- Purpose: four of these clamp a robot's hollow aluminium forearm against the piece behind it, from inside, so that no flange or screw shows.
- Datum: the joint face between both castings.
- Rear end: M8 threads, 15 mm deep, at (±28, 40) and (±22, -43.5) mm from the forearm's axis.
- Front end: an M8 cap nut with 9.6 mm of usable depth, on a 1 mm sealing washer. Its seat lies 376.5 mm ahead of the joint.
- Load: the joint bends with up to 350 Nm in any direction, many times a minute, and must not open.
- Assembly: the forearm is slid on from the front and needs guiding.
- Quantity: 1,600 a year.

Sideways the rods stand only about 50 mm apart, and bending askew loads an upper rod the most: 350,000 Nmm x √((28 / 2536)² + (41.75 / 6972)²) = 4.4 kN. Here 2536 and 6972 mm² are the sums of the four rods' squared distances from their common centre, sideways and in height. I tighten each to about 7 kN, which takes 11 Nm at the nut and keeps the joint shut.

On the M8 thread 7 kN gives 191 N/mm², far below what tempered 42CrMo4 bears. The long shank stretches by about 0.25 mm, so a little settling of the castings costs only a small part of the preload.

The rod is plain 8 mm bar, cut to 398 mm: 13 mm in the rear thread, 376.5 mm to the nut's seat, 1 mm of washer and 7.5 mm in the nut. Threads are cut on both ends, 13 and 20 mm long, and the rod is zinc plated. Having no head, it can be screwed in first and then guides the forearm home.

CAD program (CadQuery, mm):

```python
"""Tie rod. z = 0 is its rear end, 13 mm behind the joint face; z points to the front. The threads are not drawn."""

import cadquery as cq

LEAD = 0.5  # lead-in chamfers

ROD_LENGTH = 398

result = cq.Workplane("XY").circle(8 / 2).extrude(ROD_LENGTH).faces("<Z or >Z").edges().chamfer(LEAD)
```
